We need a seal between a joint's plastic lid and its aluminium housing, to keep dust and splashes off the drive board (IP64). The housing is a barrel 90 mm outside and 83 mm inside, cut off at a slope of 21°, so its rim is an oval. The lid has a rebate that leaves 2 mm of height above that rim. Its skirt limits the seal to 44.6 mm from the barrel's axis, measured square to the axis. Only three M3 screws, 36 mm from the axis, pull the lid down, and the plastic between them is thin, so the seal must close with little force. Technicians open the lid for service. 3,000 a year, 0 to 50 °C.

Three light screws can't squeeze solid rubber evenly round the whole rim, so this is soft foam. A 3 mm sheet closes to the 2 mm gap, and that third of its thickness takes up a lid that isn't quite flat.

Die cutting suits a flat ring at this number. The rim is a sloping cut through a cylinder, so the ring is an ellipse, 94.9 × 88.6 mm outside. It is 3 mm wide at the narrow sides, which uses most of the 3.5 mm rim and stays 0.3 mm inside the skirt.

The foam rises square to the slope while the skirt follows the barrel's axis. I therefore shift the ellipse 0.4 mm along the slope, which centres it at half the closed height.

The model, in CadQuery:

```python
"""Large lid gasket, flat as cut. The origin is where the barrel's axis meets the rim's sloping plane; x runs up the slope, z square to it."""

from math import cos, radians, tan
import cadquery as cq

r = 45  # barrel and port
slant = 21  # the lid's seat: slope
GASKET_T, GASKET_GAP, GASKET_IN, GASKET_W = 3, 2, 0.7, 3

outer = r - GASKET_IN
inner = outer - GASKET_W

gasket = (
    cq.Workplane("XY")
    .center(GASKET_GAP / 2 * tan(radians(slant)), 0)
    .ellipse(outer / cos(radians(slant)), outer)
    .ellipse(inner / cos(radians(slant)), inner)
    .extrude(GASKET_T)
)

result = gasket
```
